Customers bolt their own servo to each axis, and this is the part they bolt it to. Take the screw's axis as the datum. The motor has a 60 mm square face, a 50 mm spigot 3 long, four M4 screws on a 70 circle at the corners, and a 14 x 30 shaft giving 0.64 N m. On the other side is a coupling housing, 53 square, with a 35 mm bore and four M4 threads at ±13 across, ±21 up and down. The coupling is fitted before this part goes on, so only the shaft has to pass. The bed that the axis lies on is 30 below the datum, and you mustn't touch it. Motors get swapped by technicians with hex keys, and the housing joint should stay put when they do. Quantity: 1,200 a year.

Two pilots on one axis decide the method: the part is milled from 6061-T6 plate, to 11 mm thick and 13 mm over its spigot. It is 58 mm square, which leaves 4.25 mm of metal outside the centres of the motor's M4 threads and 1 mm of air above the bed.

A 35 mm spigot, 2 mm long with 0.05 mm of play, centres it in the housing. The motor side has a 50 mm pilot. The bore is 28 mm, so the 14 mm shaft passes freely.

The screws into the housing fall at the pilot's edge, 24.7 mm from the axis, so they have to hide under the motor. Their counterbores go 8 mm down from the motor face. A 4 mm head then ends 4 mm below that face, and the motor's 3 mm spigot clears it by 1 mm. The pilot itself is 6 mm deep. The motor has its own through threads, so it comes off without loosening the flange.

The part in build123d (millimetres):

```python
"""Motor flange. It bears on the housing at z = 0; z runs along the screw's axis toward the motor, and the brief's up and down is y."""

import math
from typing import NamedTuple
from build123d import *

UP = (0, 0, 1)
DOWN = (0, 0, -1)
LOW, HIGH = (Align.CENTER, Align.CENTER, Align.MIN), (Align.CENTER, Align.CENTER, Align.MAX)
PITCH = {2.5: 0.45, 3: 0.5, 4: 0.7, 5: 0.8, 6: 1.0, 8: 1.25}
CLEARANCE = {2.5: 2.9, 3: 3.4, 4: 4.5, 5: 5.5, 6: 6.6, 8: 9.0}
COUNTERBORE = {3: 6.0, 4: 8.0, 5: 9.5}
BLOCK_EDGE = 1.5
HOUSING_BORE = 35
SPIGOT_L = 2
SPIGOT_PLAY = 0.05
FLANGE_W, FLANGE_T, FLANGE_BORE, FLANGE_EDGE, FLANGE_SCREW = 58, 11, 28, 0.5, (13, 21)
PILOT_D, PILOT_DEPTH, MOTOR_PCD = 50, 6, 70  # face for a 60 mm servo motor: pilot 50 H7, 4 x M4 on a 70 circle, shaft 14 x 30
LEAD_IN = 0.4


class Holes(NamedTuple):
    """Holes of one kind in one face."""
    at: list  # their mouths
    out: tuple  # the way the face looks
    d: float  # drilled, reamed or thread diameter
    depth: float
    kind: str = "drilled"  # or tapped, reamed
    through: bool = False
    counterbore: tuple = None  # diameter, depth
    countersink: float = 0

    @property
    def core(self):
        """Diameter and depth of the drill under a thread."""
        return round(self.d - PITCH[self.d], 2 if self.d < 3.5 else 1), self.depth + 3 * PITCH[self.d]

    def mouths(self, below=0):
        return [Plane(Vector(p) - Vector(self.out) * below, z_dir=self.out).location for p in self.at]

    def seats(self):
        """Where the screws' heads bear."""
        return self.mouths(self.counterbore[1] if self.counterbore else 0)


def grid(xs, ys, zs):
    return [(x, y, z) for x in xs for y in ys for z in zs]


def pair(size, middle=0):
    return middle - size, middle + size


def tapped(at, out, m, depth, through=False):
    return Holes(at, out, m, depth, "tapped", through)


def passing(at, out, m, depth, sunk=0):
    return Holes(at, out, CLEARANCE[m], depth, through=True, counterbore=(COUNTERBORE[m], sunk) if sunk else None)


def cut(*patterns):
    """Cuts hole patterns out of the part that is being built. Threads are plain, at their major diameter."""
    for holes in patterns:
        with Locations(*holes.mouths()):
            Cylinder(holes.d / 2, holes.depth, align=HIGH, mode=Mode.SUBTRACT)
            if holes.kind == "tapped" and not holes.through:
                Cylinder(holes.core[0] / 2, holes.core[1], align=HIGH, mode=Mode.SUBTRACT)
            if holes.counterbore:
                Cylinder(holes.counterbore[0] / 2, holes.counterbore[1], align=HIGH, mode=Mode.SUBTRACT)
            if holes.countersink:
                Cone(holes.d / 2, holes.countersink / 2, (holes.countersink - holes.d) / 2, align=HIGH, mode=Mode.SUBTRACT)


FLANGE_HOLES = passing(grid(pair(FLANGE_SCREW[0]), pair(FLANGE_SCREW[1]), [FLANGE_T]), UP, 4, FLANGE_T, 8)
MOTOR_SCREW = MOTOR_PCD / 2 * math.sqrt(0.5)
MOTOR_THREADS = tapped(grid(pair(MOTOR_SCREW), pair(MOTOR_SCREW), [FLANGE_T]), UP, 4, FLANGE_T, True)


def mirrored(half):
    """A whole outline from its right half, which runs upward."""
    return [*half, *[(-p[0], *p[1:]) for p in reversed(half)]]


def outline(corners):
    """A face through corners (x, y), or (x, y, radius) where they are rounded."""
    with BuildSketch(mode=Mode.PRIVATE) as sketch:
        with BuildLine():
            Polyline(*[c[:2] for c in corners], close=True)
        make_face()
        for corner in corners:
            if len(corner) > 2:
                fillet(sketch.vertices().sort_by_distance((*corner[:2], 0))[0], corner[2])
    face = sketch.sketch.face()
    return face if face.normal_at().Z > 0 else -face


def chamfered(width, bottom, top, edge=BLOCK_EDGE):
    side = width / 2
    return outline(mirrored([(side - edge, bottom), (side, bottom + edge), (side, top - edge), (side - edge, top)]))


def spigot(d, root, lead_in=LEAD_IN):
    """A pilot that stands on the plane root, with its lead-in."""
    with Locations(root.location):
        Cylinder((d - SPIGOT_PLAY) / 2, SPIGOT_L - lead_in, align=LOW)
    with Locations(root.offset(SPIGOT_L).location):
        Cone((d - SPIGOT_PLAY) / 2, (d - SPIGOT_PLAY) / 2 - lead_in, lead_in, align=HIGH)


with BuildPart() as flange:
    with BuildSketch():
        add(chamfered(FLANGE_W, -FLANGE_W / 2, FLANGE_W / 2, FLANGE_EDGE))
    extrude(amount=FLANGE_T)
    spigot(HOUSING_BORE, Plane((0, 0, 0), z_dir=DOWN))
    with Locations((0, 0, FLANGE_T)):
        Cylinder(PILOT_D / 2, PILOT_DEPTH, align=HIGH, mode=Mode.SUBTRACT)
        Cone(PILOT_D / 2, PILOT_D / 2 + LEAD_IN, LEAD_IN, align=HIGH, mode=Mode.SUBTRACT)
        Hole(FLANGE_BORE / 2)
    cut(FLANGE_HOLES, MOTOR_THREADS)

result = flange.part
```
